Body of a cranked window operator for damp sills, 50,000 a year. Datum (mm): x along the sill, y outward, z up. #8 flat-head screws: (±52, 9), (±47, −16.5), (0, 27). Two 3 mm arms, undersides at z = 8, turn on 12.2 holes at (±28.5, −4.5), from 1.2° to 75° off the sill. Stop both ends: shut on the edge 18 from the pivot, open on the knee, 13 from it and 34° to the arm. Their 35 mm hubs tilt unless held at the rim: washers on the plate carry it from below, and the body must hold it from above. A worm passes (0, −4.5, 9.5), rising 40° inward. Along it: 6 mm foot from −9.5, 14.5 barrel from −5 to 26, 18 mm washer, then a bush, 19.9 across from 36 to 49, pushed out by 2.7 kN. A 1.5 mm plate underneath, its bottom at z = 0, has 9.7 holes below the pivots, raised 3, a 4.5 hole at (0, 14), a 5 hole for the rear screw at (0, 27), and an 11 by 20 slot, long in y, about (0, −2), which clears the worm and the support of its foot.

Arms, worm and plate must all hang from one body, so I cast it in zinc as a shell with 2 mm walls, open below. Zinc is also ductile enough to form at assembly.

Each arm turns on a 12 mm cast post, cored hollow. The post steps down to 9.3 mm, passes through the plate and is spun over it. A thin lug at (0, 14) is upset in the plate's middle hole. A ring above each hub bears on its outer 2 mm and stops the tilt.

The rear wall is open from below to let the arms out. The ends of the side walls stop them when shut; two leaning faces in front of the rear screw stop their knees when open.

The sloping bores are machined in one set-up, so they share an axis: a 6.2 mm pocket for the foot, a 14.8 mm passage and a 20 mm seat. The boss's rim is spun over the bush to take the 2.7 kN. A pillar holds the pocket, and a 3 mm spine ties it to the open stops. Paint finishes the outside.

The part in CadQuery (millimetres):

```python
"""Housing."""

from math import atan2, cos, degrees, radians, sin, sqrt, tan

import cadquery as cq

SIDES = {"Left": -1, "Right": 1}
CRANK_RISE, PIVOT_X, PIVOT_Y = 40, 28.5, -4.5
BOSS_END = 49
BUSH_FACE_D = 18
FOOT = 6.2
POCKET_MOUTH, POCKET_FLOOR, PASSAGE_D, RECESS_D, RECESS_FROM, SEAT_D, SEAT_FROM = -5.5, -9.5, 14.8, 18.6, 25, 20, 36
LIP_T = 0.5
LIP_FROM = BOSS_END - LIP_T - (SEAT_D - BUSH_FACE_D) / 2
PLATE_T = 1.5
PAD_H = 3
LUG_D, LUG_PLAY, LUG_POST_D, LUG_AT = 4.5, 0.3, 5, (0, 14)  # the housing's lug takes the pull of the pivots from the plate
RING_W = 2
ARM_W = 16
ARM_OFFSET = 26
ARM_T = 3
ARM_Z = 8
HUB_R = 17.5
HUB_HOLE = 12.2
KNEE_ANGLE = 34
KNEE_OFFSET = 13
SHUT, OPEN = 1.2, 75  # degrees off the sill; shut, the sash's rod, along which the arms' ends slide, lies 3 clear of the housing's tab
WALL, EDGE_R, ROOT_R = 2, 1, 0.4
DRAFT, PIN_DRAFT, SHUT_OFF = 1.5, 1, 3
DECK_W, DECK_H, DECK_REAR, DECK_CORNER = 115, 24, 26, 18  # height
TAB_W, TAB_REAR, TAB_CORNER = 19, 33, 3
STRIP_W, STRIP_FRONT, STEP_Y = 118, -31, -9.5
STRIP_H, CROWN_R, CROWN_EDGE_R = 27.5, 55, 2.5  # height
BOSS_D, BOSS_TAPER, BOSS_BLEND, RIM_R, STEP_COVE = 23.5, 1.5, 6, 1.5, 1.5
RIM_STOCK, ARCH_D = 0.2, 17.4
SWELL_W, SWELL_FRONT, SWELL_CORNER = 21, -35, 5  # the front wall swells under the boss, so that the die can core it
SCREW_HOLE, SCREW_SINK_D, SCREW_SINK_ANGLE, SCREW_POST_D = 4.5, 8.6, 82, 7.2  # for #8 flat-head wood screws
SIDE_SCREW, FRONT_SCREW, TAB_SCREW = (52, 9), (47, -16.5), (0, 27)
MARK_AT, MARK_D, MARK_LINE, MARK_DOT, MARK_DEPTH = (28, 0), 10, 1.5, 3, 0.6
PIVOT_PLAY, PIVOT_END_PLAY, PIVOT_SHOULDER_D, PIVOT_CORE_D = 0.2, 0.2, 15, 6.2
SPIGOT_D, SPUN_D, SPUN_H = 9.3, 12.5, 1.2
PILLAR_D, PILLAR_Y, FLUTE_W, SPINE_W = 9.5, 1.2, 3.6, 3  # holds the worm's foot; a flute cores it
STOP_FROM, STOP_TO, SHUT_STOP_X, SLOT_H = 21, 24, 54.5, 13.5
SHOULDER_Z = ARM_Z + ARM_T + PIVOT_END_PLAY
SCREWS = [TAB_SCREW, *[(side * x, y) for x, y in (SIDE_SCREW, FRONT_SCREW) for side in SIDES.values()]]
PIVOTS = [(side * PIVOT_X, PIVOT_Y) for side in SIDES.values()]
CRANK = cq.Plane(
    origin=(0, PIVOT_Y, ARM_Z + ARM_T / 2),
    xDir=(1, 0, 0),
    normal=(0, -cos(radians(CRANK_RISE)), sin(radians(CRANK_RISE))),
)


def slope(angle):
    return tan(radians(angle))


def polar(radius, angle):
    return radius * cos(radians(angle)), radius * sin(radians(angle))


def revolved(*points, plane="XZ"):
    """A solid of revolution about z, from its (radius, z) outline."""
    return cq.Workplane(plane).polyline(points).close().revolve()


def on_crank(*points):
    """A solid of revolution about the crank's axis."""
    return revolved(*points, plane=cq.Plane(CRANK.origin, CRANK.yDir, CRANK.xDir))


def drafted_box(width, front, rear, height, draft, corner=0):
    """A block on the centre line that narrows upward."""
    plan = cq.Sketch().rect(width, rear - front)
    if corner:
        plan = plan.vertices().fillet(corner)
    return cq.Workplane(origin=(0, (front + rear) / 2, 0)).placeSketch(plan).extrude(height, taper=draft)


def flared(outlines, height, draft):
    """Blocks that widen upward from these outlines, and keep their sharp corners."""
    blocks = []
    for foot in outlines.vals():
        top = foot.offset2D(height * slope(draft), "intersection")[0].translate(cq.Vector(0, 0, height))
        blocks.append(cq.Solid.makeLoft([foot, top]))
    return cq.Workplane().newObject(blocks)


def deck(inset):
    front, rear = STEP_Y - 3 * WALL, DECK_REAR - inset
    plan = cq.Sketch().rect(DECK_W - 2 * inset, rear - front).vertices(">Y").fillet(DECK_CORNER - inset)
    return (
        cq.Workplane(origin=(0, (front + rear) / 2, 0))
        .placeSketch(plan)
        .extrude(DECK_H - inset, taper=DRAFT)
        .union(drafted_box(TAB_W - 2 * inset, 0, TAB_REAR - inset, DECK_H - inset, DRAFT, max(TAB_CORNER - inset, 2)))
        .faces(">Z")
        .edges("not <Y")
        .fillet(EDGE_R)
    )


def strip(inset):
    """The raised front, whose top curves down toward the room."""
    crown = (
        cq.Workplane("YZ", origin=(-(STRIP_W + 2) / 2, STEP_Y, STRIP_H - CROWN_R))
        .circle(CROWN_R - inset)
        .extrude(STRIP_W + 2)
    )
    return (
        drafted_box(STRIP_W - 2 * inset, STRIP_FRONT + inset, STEP_Y - inset, STRIP_H + 1, DRAFT)
        .intersect(crown)
        .edges()
        .filter(lambda e: e.Center().z > 1 and e.Center().y < STEP_Y - 2 * WALL)
        .fillet(CROWN_EDGE_R - inset * 0.6)
    )


def swell(inset, height):
    return drafted_box(SWELL_W - 2 * inset, SWELL_FRONT + inset, STRIP_FRONT + 2 * SWELL_CORNER, height, DRAFT, SWELL_CORNER - inset)


def boss(spun):
    """Round and slightly tapered, and cut off level with the back of the strip. Its rim is cast square, and rounds as it is spun."""
    end = BOSS_END if spun else BOSS_END + RIM_STOCK
    radius = lambda along: BOSS_D / 2 + (BOSS_END - along) * slope(BOSS_TAPER)
    body = on_crank((0, -WALL), (radius(-WALL), -WALL), (radius(end), end), (0, end))
    if spun:
        body = body.faces(cq.selectors.DirectionMinMaxSelector(CRANK.zDir, True)).edges().fillet(RIM_R)
    return body.intersect(drafted_box(STRIP_W, 2 * STRIP_FRONT, STEP_Y, 2 * BOSS_END, DRAFT))


SINK_DEPTH = (SCREW_SINK_D - SCREW_HOLE) / 2 / slope(SCREW_SINK_ANGLE / 2)


def sink_floor(y):
    """Height at which a countersink meets its hole. On the curved strip it lies flush at its low side."""
    crown = STRIP_H - CROWN_R + sqrt(CROWN_R**2 - (y - STEP_Y - SCREW_SINK_D / 2) ** 2)
    return (DECK_H if y > STEP_Y else crown - ROOT_R) - SINK_DEPTH


def housing_outside(spun=True):
    body = strip(0).union(boss(spun))
    # the seam between the boss and the strip
    body = (
        body.edges()
        .filter(lambda e: abs(e.Center().x) < BOSS_D / 2 + 1 and ARM_Z < e.Center().z < STRIP_H)
        .fillet(BOSS_BLEND)
    )
    body = body.faces(">Y").edges("not <Z").fillet(EDGE_R)
    body = body.union(deck(0)).union(swell(0, STRIP_H))
    # the foot of the step is filled at 45 degrees
    cove = drafted_box(DECK_W - WALL, -3 * STEP_COVE, 2 * STEP_COVE, 2.2 * STEP_COVE, 45)
    body = body.union(cove.translate((0, STEP_Y - DECK_H * slope(DRAFT), DECK_H - STEP_COVE)))
    for x, y in SCREWS:
        rim = SINK_DEPTH + (ROOT_R if y > STEP_Y else 0)
        rim_r = SCREW_HOLE / 2 + rim * slope(SCREW_SINK_ANGLE / 2)
        sink = revolved((0, 0), (SCREW_HOLE / 2, 0), (rim_r, rim), (rim_r + rim * slope(SHUT_OFF), 2 * rim), (0, 2 * rim))
        body = body.cut(sink.translate((x, y, sink_floor(y))))
    # the ring and dimple on the deck
    ring = revolved((MARK_D / 2 - MARK_LINE, 0), ((MARK_D - MARK_LINE) / 2, -MARK_DEPTH), (MARK_D / 2, 0))
    dimple = revolved((0, 0), (0, -MARK_DEPTH), (MARK_DOT / 2, 0))
    return body.cut(ring.translate((*MARK_AT, DECK_H))).cut(dimple.translate((*MARK_AT, DECK_H)))


def arm_slot():
    """Opens the rear wall from below. The shut arms stop on its front edge."""
    arm_edge = PIVOT_Y + ARM_OFFSET - ARM_W / 2 + (SHUT_STOP_X - PIVOT_X) * slope(SHUT)
    return drafted_box(DECK_W + 10, arm_edge - (ARM_Z + ARM_T) * slope(SHUT_OFF), TAB_REAR + 5, SLOT_H, SHUT_OFF)


def arch():
    """The hollow under the boss, whose sides open downward."""
    x, y = polar(ARCH_D / 2, DRAFT / cos(radians(CRANK_RISE)))
    foot = x + BOSS_END * y / x
    return (
        cq.Workplane(CRANK)
        .moveTo(x, y)
        .threePointArc((0, ARCH_D / 2), (-x, y))
        .lineTo(-foot, y - BOSS_END)
        .lineTo(foot, y - BOSS_END)
        .close()
        .extrude(BOSS_END)
        .intersect(drafted_box(STRIP_W, STRIP_FRONT + WALL, STEP_Y - WALL, BOSS_END, DRAFT).union(swell(WALL, BOSS_END)))
    )


def post(diameter, bottom):
    """Hangs from the roof, and has this diameter at its lower end."""
    return revolved((0, bottom), (diameter / 2, bottom), (diameter / 2 + (STRIP_H - bottom) * slope(DRAFT), STRIP_H), (0, STRIP_H))


def pivot_post(spun):
    """Its hollow end is spun over the bottom plate."""
    # Spinning also swells the end into its hole; it is drawn as cast there
    seat, radius = PLATE_T + PAD_H, (HUB_HOLE - PIVOT_PLAY) / 2
    cast_end = PAD_H - SPUN_H * (SPUN_D**2 - PIVOT_CORE_D**2) / (SPIGOT_D**2 - PIVOT_CORE_D**2)
    spigot = lambda z: (SPIGOT_D / 2 - (PAD_H - z) * slope(PIN_DRAFT), z)
    end = [spigot(PAD_H), (SPUN_D / 2, PAD_H), (SPUN_D / 2, PAD_H - SPUN_H)] if spun else [spigot(cast_end)]
    return revolved((0, end[-1][1]), (0, SHOULDER_Z), (radius, SHOULDER_Z), (radius - (SHOULDER_Z - seat) * slope(PIN_DRAFT), seat), spigot(seat), *end)


def lug(spun):
    """It is cast long and thin, and upset until it fills its hole in the plate."""
    cast = LUG_D - LUG_PLAY
    radius, end = (LUG_D / 2, PLATE_T * (1 - (cast / LUG_D) ** 2)) if spun else (cast / 2, 0)
    return revolved((0, end), (radius, end), (radius, PLATE_T), (0, PLATE_T))


def open_stop(y):
    """A point of the flat face on which the open right arm's knee lands."""
    lean = KNEE_ANGLE + OPEN - 90
    return PIVOT_X - (KNEE_OFFSET + (ARM_Z + ARM_T - PLATE_T) * slope(PIN_DRAFT)) / cos(radians(lean)) - (y - PIVOT_Y) * slope(lean), y


def worm_bore(spun):
    """The pocket of the worm's foot, the passage of its thread, the thrust washer's recess and the bush's seat, all in line."""
    # Machined, as the die has no sloping slide
    steps = [(0, POCKET_FLOOR), (FOOT / 2, POCKET_FLOOR), (FOOT / 2, POCKET_MOUTH), (PASSAGE_D / 2, POCKET_MOUTH), (PASSAGE_D / 2, RECESS_FROM),
             (RECESS_D / 2, RECESS_FROM), (RECESS_D / 2, SEAT_FROM), (SEAT_D / 2, SEAT_FROM)]
    lip = [(SEAT_D / 2, LIP_FROM), (BUSH_FACE_D / 2, BOSS_END - LIP_T), (BUSH_FACE_D / 2, BOSS_END + 1)] if spun else [(SEAT_D / 2, BOSS_END + 1)]
    return on_crank(*steps, *lip, (0, BOSS_END + 1))


def housing_room(spun=True):
    """All that is hollow from below."""
    room = deck(WALL).union(strip(WALL)).union(arch())

    # screw posts; those at the sides run into the wall
    side_posts = (
        cq.Workplane()
        .pushPoints([(side * DECK_W / 2, SIDE_SCREW[1]) for side in SIDES.values()])
        .slot2D(DECK_W - 2 * SIDE_SCREW[0] + SCREW_POST_D, SCREW_POST_D)
    )
    room = room.cut(flared(side_posts, STRIP_H, DRAFT))
    for side in SIDES.values():
        room = room.cut(post(SCREW_POST_D, 0).translate((side * FRONT_SCREW[0], FRONT_SCREW[1], 0)))

    room = room.union(arm_slot())
    for at, diameter, bottom in [((0, PILLAR_Y), PILLAR_D, 0), (LUG_AT, LUG_POST_D, PLATE_T), (TAB_SCREW, SCREW_POST_D, PLATE_T),
                                 *[(at, PIVOT_SHOULDER_D, SHOULDER_Z) for at in PIVOTS]]:
        room = room.cut(post(diameter, bottom).translate((*at, 0)))

    # the spine ties the pillar to the stop of the open arms
    half = [(SPINE_W / 2, PILLAR_Y), (SPINE_W / 2, STOP_FROM), open_stop(STOP_FROM), open_stop(STOP_TO), (WALL, STOP_TO + WALL)]
    spine = cq.Workplane(origin=(0, 0, PLATE_T)).polyline([*half, *[(-x, y) for x, y in reversed(half)]]).close()
    room = room.cut(flared(spine, STRIP_H, PIN_DRAFT))

    lean = (STRIP_H - SHOULDER_Z) * slope(PIN_DRAFT)  # the ring over each hub
    ring = revolved((HUB_R - RING_W, SHOULDER_Z), (HUB_R, SHOULDER_Z), (HUB_R + lean, STRIP_H), (HUB_R - RING_W - lean, STRIP_H))
    for x, y in PIVOTS:
        room = room.cut(pivot_post(spun).translate((x, y, 0))).cut(ring.translate((x, y, 0)))

    # above the arms, ribs tie the pivots to their rings, and these to the front screw posts
    rib_plane = cq.Plane(origin=(0, 0, SLOT_H + 1))
    for side in SIDES.values():
        screw, pivot = cq.Vector(side * FRONT_SCREW[0], FRONT_SCREW[1]), cq.Vector(side * PIVOT_X, PIVOT_Y)
        toward = (pivot - screw).normalized()
        middle = screw + toward * ((SCREW_POST_D - WALL) / 2)
        rib = (
            cq.Workplane(rib_plane)
            .pushPoints([(middle.x, middle.y)])
            .slot2D(SCREW_POST_D + WALL, 2 * WALL, degrees(atan2(toward.y, toward.x)))
        )
        room = room.cut(flared(rib, STRIP_H, PIN_DRAFT))
    hub_ribs = cq.Workplane(rib_plane).pushPoints(PIVOTS).rect(WALL, 2 * HUB_R - RING_W)
    room = room.cut(flared(hub_ribs, STRIP_H, PIN_DRAFT))
    # the tab's post runs into the rear wall
    tab_rib = cq.Workplane(rib_plane).pushPoints([(0, TAB_REAR)]).rect(3 * WALL, 2 * (TAB_REAR - TAB_SCREW[1]))
    room = room.cut(flared(tab_rib, STRIP_H, PIN_DRAFT))

    room = room.union(drafted_box(FLUTE_W, PILLAR_Y - PILLAR_D, PILLAR_Y + FLUTE_W / 4, DECK_H - WALL, PIN_DRAFT, FLUTE_W / 3))
    room = room.cut(lug(spun).translate((*LUG_AT, 0)))
    core_h = DECK_H - WALL
    core = revolved((0, 0), (PIVOT_CORE_D / 2, 0), (PIVOT_CORE_D / 2 - core_h * slope(DRAFT), core_h), (0, core_h))
    for x, y in PIVOTS:
        room = room.union(core.translate((x, y, 0)))
    for x, y in SCREWS:
        top = sink_floor(y)
        hole = revolved((0, 0), (SCREW_HOLE / 2 + top * slope(PIN_DRAFT), 0), (SCREW_HOLE / 2, top), (0, top))
        room = room.union(hole.translate((x, y, 0)))
    return room


spun = True

result = housing_outside(spun).cut(housing_room(spun)).cut(worm_bore(spun))
```
